A plain leg links the rear end of each skid to the body of a 4.7 kg quadcopter. It leans outward toward the ground by 22° and swings by about 4° as the front suspension moves.

Measure from the hinge axis, down the leg. The hinge is a fixed steel bush, 9.95 mm in diameter and 5.2 mm long, between a 15 mm washer and a 16 mm flange; the leg needs 0.2 mm of side play there. At the lower end a foot 14 mm wide lies flat against the leg, from 46 mm down. It is held by two M3 screws, 53 and 67 mm down, which reach 4 mm into the leg.

In a hard landing the skid pushes up with 200 N, 50 mm further out than the hinge. It works in mud and wet grass. Two per aircraft, 200 a year.

The side play fixes the thickness: 5.2 less 0.2 is 5 mm, which also gives the M3 screws enough thread. So the leg is a flat blank, laser-cut, with its hinge hole and threads machined afterwards.

What remains is width and alloy. The landing load bends the leg across its thin side with 200 x 50 mm = 10 N m at the hinge. The leg is 21 mm wide there and the 10 mm hole takes out the middle, which leaves 11 x 5 mm and a modulus of 46 mm³. The stress is about 220 MPa. That is close to the yield of 6061-T6 but under half that of 7075-T6, so I use 7075.

From there it tapers to the foot's 14 mm, since the moment falls toward the ground. The wide head also gives washer and flange a full face to run on. Corners are rounded, and it is anodised black.

The model, in build123d:

```python
"""Rear leg. Flat: y runs up the leg from the skid's centre line, and the hinge axis is at y = 119."""

from build123d import *

M3 = 3
REAR_FOOT_W, REAR_FOOT_SCREWS, LEG_T, LEG_W, LEG_PIVOT = 14, (52, 66), 5, 22, 119  # the foot's width and screws, then the leg's thickness, width at the top and hinge
LEG_HOLE = 10
CUT = Mode.SUBTRACT


def rounded(corners):
    """A face through corners (x, y, radius)."""
    face = Face(Wire.make_polygon([c[:2] for c in corners]))
    face = face if face.normal_at().Z > 0 else -face
    for x, y, radius in corners:
        if radius:
            face = face.fillet_2d(radius, [face.vertices().sort_by_distance((x, y, 0))[0]])
    return face


def symmetric(half):
    return rounded(half + [(-x, y, r) for x, y, r in reversed(half)])


with BuildPart() as leg:
    with BuildSketch():
        add(symmetric([(REAR_FOOT_W / 2, REAR_FOOT_SCREWS[0] - REAR_FOOT_W / 2, 6), (LEG_W / 2, LEG_PIVOT + LEG_W / 2, LEG_W / 2 - 1)]))
        with Locations([(0, y) for y in REAR_FOOT_SCREWS]):
            Circle(M3 / 2, mode=CUT)
        with Locations((0, LEG_PIVOT)):
            Circle(LEG_HOLE / 2, mode=CUT)
    extrude(amount=LEG_T)

result = leg.part
```
